- Covers the battery of a toy quadcopter. A parent opens it with a screwdriver, and the screw must not come loose from it.
- Opening in the body's floor: x −19 to 20.2, y ±11.8, floor 1 mm thick with its inner face at z = 10.
- Behind the rear edge there is room to hook over the floor: 1.9 mm from z = 10.3 up, across y ±4.5.
- Ahead of the front edge is a recess to x = 25.65, y ±3.45, up to z = 11.15. The screw goes up there at x = 23.2: thread 1.4, waist 0.95 × 4.6, head 2.7 across and 1.16 high.
- A foam pad 8 mm wide lies along the centreline inside and presses the 7 g cell up.
- The cell warms in flight and needs air.
- Falls of 1.5 m. 100,000 needed each year.

One screw is enough if the other end hooks in. The door is an ABS moulding, 1.05 mm thick, with 0.25 mm of gap all round. At the rear an 8 mm wide tongue steps up and reaches 1.55 mm over the floor.

At the front a lug is cranked upward, so that the screw's head seats at z = 10.15 and its 1.16 mm height ends flush with the underside. The lug's hole is 1.15 mm. The 1.4 mm thread cuts through it once; after that the 0.95 mm waist turns freely and the screw stays with the door.

Twelve slots, 10.8 × 2.4 mm, let air to the cell. They begin 4.2 mm from the centreline, just clear of the pad. The mould parts at the inner face with ramps up to tongue and lug, so two plates do it without slides.

CAD program (CadQuery, mm):

```python
"""Battery door. Hooks in by its tongue at the rear."""

import cadquery as cq

FLOOR = 9
BELLY_WALL = 1
SOLE = FLOOR + BELLY_WALL  # the inner face of floor and door
VENT_LONG, VENT_WIDE, VENT_PITCH, VENT_YS = 10.8, 2.4, 12, (-8.9, -5.4, 5.4, 8.9)
DOOR_REAR, DOOR_FRONT, DOOR_HALF, DOOR_THICK, DOOR_GAP, TONGUE_HALF, TONGUE_LONG = -19, 20.2, 11.8, 1.05, 0.25, 4, 1.8
DOOR_SCREW_X, LUG_END, LUG_HALF, LUG_Z, LUG_TOP = 23.2, 25.6, 3.4, 10.15, 11.15  # the lug is cranked, so that the screw's head lies flush
LUG_HOLE_D = 1.15


def across(points, half):
    """A profile on the XZ plane, drawn out to both sides."""
    return cq.Workplane("XZ").polyline(points).close().extrude(half, both=True)


rear, front, end, top = DOOR_REAR + DOOR_GAP, DOOR_FRONT - DOOR_GAP, LUG_END - DOOR_GAP, SOLE
middle = (DOOR_REAR + DOOR_FRONT) / 2

panel = (
    cq.Workplane("XY", origin=(middle, 0, SOLE - DOOR_THICK))
    .rect(front - rear, 2 * (DOOR_HALF - DOOR_GAP))
    .extrude(DOOR_THICK)
    .edges("|Z")
    .fillet(0.8)
)
tongue = across([(rear, top), (rear + 1.5, top), (rear + 0.8, top + DOOR_THICK + 0.3), (rear - TONGUE_LONG, top + DOOR_THICK + 0.3),
                 (rear - TONGUE_LONG, top + 0.3), (rear - 1, top + 0.1), (rear, top + 0.1)], TONGUE_HALF)
lug = across([(front - 1.4, top - 0.3), (front, top - 0.3), (front + 1, LUG_Z), (end, LUG_Z), (end, LUG_TOP), (front - 0.9, LUG_TOP)], LUG_HALF - DOOR_GAP)

# vents that cool the cell, on both sides of the pad
vents = (
    cq.Workplane("XY", origin=(middle, 0, SOLE))
    .pushPoints([(i * VENT_PITCH, y) for y in VENT_YS for i in (-1, 0, 1)])
    .slot2D(VENT_LONG, VENT_WIDE)
    .extrude(-DOOR_THICK)
)
screw_hole = (
    cq.Workplane("XY", origin=(DOOR_SCREW_X, 0, LUG_TOP))
    .circle(LUG_HOLE_D / 2)
    .extrude(2, both=True)
)

result = panel.union(tongue).union(lug).cut(vents).cut(screw_hole)
```
